On each side of a serving robot's base, a cover closes the gap between the housing's two halves, ties them together and holds a round signal lamp. Take x outward from the robot's centre, y along it and z from the floor. The housing's skin lies at x 241 at z 125 and x 247 at z 180. It has an opening of 62 mm radius at z 148, with a 70 mm wide gap from there down to a skirt at z 84. Threaded M3 inserts sit in it at y ±50, z 97. The lamp's board is 108 mm across with its back at x 222, screws at y ±28, and a plug 40 mm above its centre. A light ring of 57.9 mm radius goes round it. The drive wheel turns just inside, its face at x 213 and its top at z 165. Make 4,000 a year; guests' shoes will kick them.

One ABS moulding, drawn outward, combines a cup with a thin skin that lies on the housing. Both are 2 mm thick.

The cup's floor runs from x 220 to 222, which puts the board at its place and stays 7 mm clear of the wheel. Its wall is 58 mm in radius inside, for the light ring, and 60 outside, within the housing's opening. The floor has two screw holes and a 20 × 18 mm window for the plug, which lies above the top of the tyre.

The skin follows a 72 mm radius round the lamp and runs down to the skirt, so it covers the gap and reaches both inserts. One screw goes into each housing half; that is the tie. Their countersinks take 1.7 mm of the wall and leave the heads flush. They are drilled afterwards, since they stand square to the curved skin.

CAD program (CadQuery, mm):

```python
"""Side bezel."""

import math
import cadquery as cq

WALL = 3
BOND = 0.1  # gap between the bezel's skin and the housing
THIN_ROOT_R = 1
SKIRT_Z, DRUM_Z = 84, 232
DRUM = ((70, 232, 140), (125, 241, 192), (180, 247, 230), (DRUM_Z, 250, 250))  # z, half width, corner radius
SIDE_Z = 148
SIDE_RING_R = 58
SIDE_BEZEL_R = 72


def pair(x, y):
    return [(-x, y), (x, y)]


HANDS = (-1, 1)
CLEAR = {2: 2.4, 3: 3.4, 4: 4.5, 5: 5.5, 6: 6.6, 8: 9}
RING_HOLES = pair(28, 0)
RING_PLUG_UP = 40
CUP_X = 220
CUP_T = 2
BEZEL_SCREW_Y, BEZEL_SCREW_Z, BEZEL_SINK_D = 50, 97, 6.8


def side(x, y=0, z=0):
    """The workplane at x that faces +x: y across, z up."""
    return cq.Workplane("YZ", origin=(x, y, z))


def oval(half, corner, z=0, inset=0):
    """24 even points, from +y round an oval of tangent arcs: a flat one on each side, and a tight one at each corner."""
    bend = math.pi / 8
    sin, cos = math.sin(bend), math.cos(bend)
    flat = (half - corner * (cos - sin)) / (1 - cos + sin)
    step = (flat + corner - 2 * inset) * math.pi / 4 / 6
    points = []
    for k in range(24):
        quarter, part = divmod(k + 3, 6)
        run = (part - 3) * step  # along the oval from the middle of the nearest side
        middle = math.pi / 2 * (quarter + 1)
        on_flat = max(-bend, min(bend, run / (flat - inset)))
        on_corner = (run - on_flat * (flat - inset)) / (corner - inset)
        legs = (
            (half - flat, middle),
            (flat - corner, middle + on_flat),
            (corner - inset, middle + on_flat + on_corner),
        )
        points.append(cq.Vector(sum(r * math.cos(a) for r, a in legs), sum(r * math.sin(a) for r, a in legs), z))
    return points


def drum(inset=0):
    outlines = [
        cq.Edge.makeSpline(oval(half, corner, z, inset), periodic=True, parameters=list(range(25)))
        for z, half, corner in DRUM
    ]
    return cq.Workplane(obj=cq.Solid.makeLoft([cq.Wire.assembleEdges([line]) for line in outlines]))


def bezel_seats():
    """Where the side bezel's screws enter the drum, and the way out there."""
    body = drum()
    line = cq.Edge.makeLine(cq.Vector(0, BEZEL_SCREW_Y, BEZEL_SCREW_Z), cq.Vector(300, BEZEL_SCREW_Y, BEZEL_SCREW_Z))
    point = line.intersect(body.val()).Edges()[0].endPoint()
    out = body.faces("not %PLANE").val().normalAt(point)
    return [(cq.Vector(point.x, j * point.y, point.z), cq.Vector(out.x, j * out.y, out.z)) for j in HANDS]


def cup(r, start, draft=1):
    """A body about the lamp's axis, from this x outward."""
    length = 40
    return cq.Workplane(
        obj=cq.Solid.makeCone(
            r, r + length * math.tan(math.radians(draft)), length, cq.Vector(start, 0, SIDE_Z), cq.Vector(1, 0, 0)
        )
    )


def round_cup(edge, r):
    """Whether an edge runs round a cup's wall that starts at this radius."""
    return edge.geomType() != "LINE" and all(
        abs(math.hypot(p.y, p.z - SIDE_Z) - r) < 0.7 for p in edge.positions([0, 0.3, 0.6])
    )


def at_floor(edge):
    return edge.Center().x < CUP_X + WALL


drilled = True

# arch: a disc on a straight neck with a flared foot
foot = SKIRT_Z - SIDE_Z
foot_y = SIDE_BEZEL_R + 4
neck_y = SIDE_BEZEL_R - 3
knee = foot + (foot_y - neck_y) * math.tan(math.radians(60))
shoulder = -math.sqrt(SIDE_BEZEL_R**2 - neck_y**2)
bezel = (
    side(CUP_X - 20, 0, SIDE_Z)
    .moveTo(-foot_y, foot)
    .lineTo(foot_y, foot)
    .lineTo(neck_y, knee)
    .lineTo(neck_y, shoulder)
    .threePointArc((0, SIDE_BEZEL_R), (-neck_y, shoulder))
    .lineTo(-neck_y, knee)
    .close()
    .extrude(60)
    .edges("|X and (not <Z)")
    .fillet(30)
)

# skin over the drum, with the cup sunk into it
bezel = (
    bezel.intersect(drum(-CUP_T - BOND))
    .cut(drum(-BOND).cut(cup(SIDE_RING_R + CUP_T, CUP_X)))
    .cut(cup(SIDE_RING_R, CUP_X + CUP_T))
)
bezel = (
    bezel.edges()
    .filter(
        lambda e: (round_cup(e, SIDE_RING_R) and at_floor(e))
        or (round_cup(e, SIDE_RING_R + CUP_T) and not at_floor(e))
    )
    .fillet(THIN_ROOT_R)
)
bezel = (
    bezel.edges()
    .filter(lambda e: round_cup(e, SIDE_RING_R + CUP_T) and at_floor(e))
    .fillet(THIN_ROOT_R + CUP_T)
)

# screw holes and plug opening in the cup's floor
bezel = bezel.cut(side(CUP_X, 0, SIDE_Z).pushPoints(RING_HOLES).circle(CLEAR[3] / 2).extrude(CUP_T))
bezel = bezel.cut(side(CUP_X, 0, SIDE_Z + RING_PLUG_UP).rect(20, 18).extrude(CUP_T).edges("|X").fillet(2))

if drilled:  # two flush screws tie the drum's halves together
    for seat, out in bezel_seats():
        plane = cq.Plane(origin=seat + out * (CUP_T + BOND), normal=out)
        bezel = bezel.copyWorkplane(cq.Workplane(plane)).cskHole(CLEAR[3], BEZEL_SINK_D, 90, CUP_T + 1)

result = bezel
```
